- Job: keep hands and clothing out of a toothed belt drive on the rear shelf of a walking trainer.
- Datum: shelf top; x across; y rearward from the face of a bearing stand.
- Large pulley: 149 mm over its flanges, axis at x 118, height 83.7. It slides ±3 mm in x to tighten a belt.
- Small pulley: 38 mm over its flanges, axis at x 215, height 44.7, sliding ±5 mm.
- Both pulleys and their shafts end at y 33.
- The motor's bracket foot lies on the shelf from x 175 to 255, back to y 37, and slides with the motor.
- A 3 mm clear pane, fixed to the stand, closes the front at y 0 to 3. Its edge follows arcs of radius 76.5 about (118, 83.7) and 26.5 about (233, 30), then runs down toward the shelf.
- M4 threads in the shelf at (28, 21) and (273, 21).
- Shelf ends at y 59. Indoor use, wiped clean. 60 a year.

Sixty hoods a year do not pay for a mould, so this is sintered from PA12 powder and painted black. The process also allows a deep shell without draft.

The shell is 2 mm thick and 41 deep, shut at the rear and open to pane and shelf. Inside, its outline is a hull round two circles. The large one has a radius of 80 about the big pulley's axis. That leaves 5.4 mm to the flange, and 2.4 when the pulley has slid fully over.

The small circle, radius 30, is centred at x 233 and not on the motor's axis. It puts the inner wall at x 263, because the bracket's foot reaches 260 at the end of its slide. The rear wall's inner face is at y 39, 2 mm behind that foot and 6 behind the shafts.

Along the pane's edge 3.5 mm stay free, so that it can slide its 3. Two 18 mm square feet outside the shell take the M4 screws, within reach from above.

The model, in CadQuery:

```python
"""Motor belt hood."""

import math

import cadquery as cq

SHELF_T = 2.28
TUBE_D = 38
HAND_Z = 885
SHELF_Z = HAND_Z + TUBE_D / 2 + SHELF_T
COUNTER_X = 118
COUNTER_Z = 990
STAND_Y = 409
STAND_T = 40
MOTOR_X = 215
HOOD_WALL = 2
MOTOR_HOOD, MOTOR_HOOD_Y, MOTOR_HOOD_FEET = [(COUNTER_X, COUNTER_Z - SHELF_Z, 80), (MOTOR_X + 18, 30, 30)], 490, [(28, 470), (273, 470)]
CLEAR = {2.5: 2.9, 3: 3.4, 4: 4.5, 5: 5.5, 6: 6.6, 8: 9}


def hood_outline(circles, grow, z=0):
    """Round the circles and down to the shelf."""
    (x1, y1, r1), (x2, y2, r2) = circles
    dx, dy = x2 - x1, y2 - y1
    # direction from either centre to its end of the sloping tangent
    slope = math.atan2(dy, dx) + math.acos((r1 - r2) / math.hypot(dx, dy))
    r1, r2 = r1 + grow, r2 + grow
    return (
        cq.Workplane("XY", origin=(0, 0, z))
        .moveTo(x1 - r1, 0)
        .lineTo(x1 - r1, y1)
        .threePointArc((x1, y1 + r1), (x1 + r1 * math.cos(slope), y1 + r1 * math.sin(slope)))
        .lineTo(x2 + r2 * math.cos(slope), y2 + r2 * math.sin(slope))
        .threePointArc((x2 + r2 * math.cos(slope / 2), y2 + r2 * math.sin(slope / 2)), (x2 + r2, y2))
        .lineTo(x2 + r2, 0)
        .close()
    )


def hood(circles, depth, room, rear, feet):
    """x is the product's, y points up from the shelf and z forward from the rear face."""
    places = cq.Workplane("XZ").pushPoints([(x, rear - y) for x, y in feet])
    return (
        hood_outline(circles, HOOD_WALL)
        .extrude(depth)
        .union(places.rect(18, 18).extrude(-HOOD_WALL))
        .cut(hood_outline(circles, 0, HOOD_WALL).extrude(room))
        .cut(places.circle(CLEAR[4] / 2).extrude(-HOOD_WALL))
    )


depth = MOTOR_HOOD_Y - STAND_Y - STAND_T
result = hood(MOTOR_HOOD, depth, depth, MOTOR_HOOD_Y, MOTOR_HOOD_FEET)
```
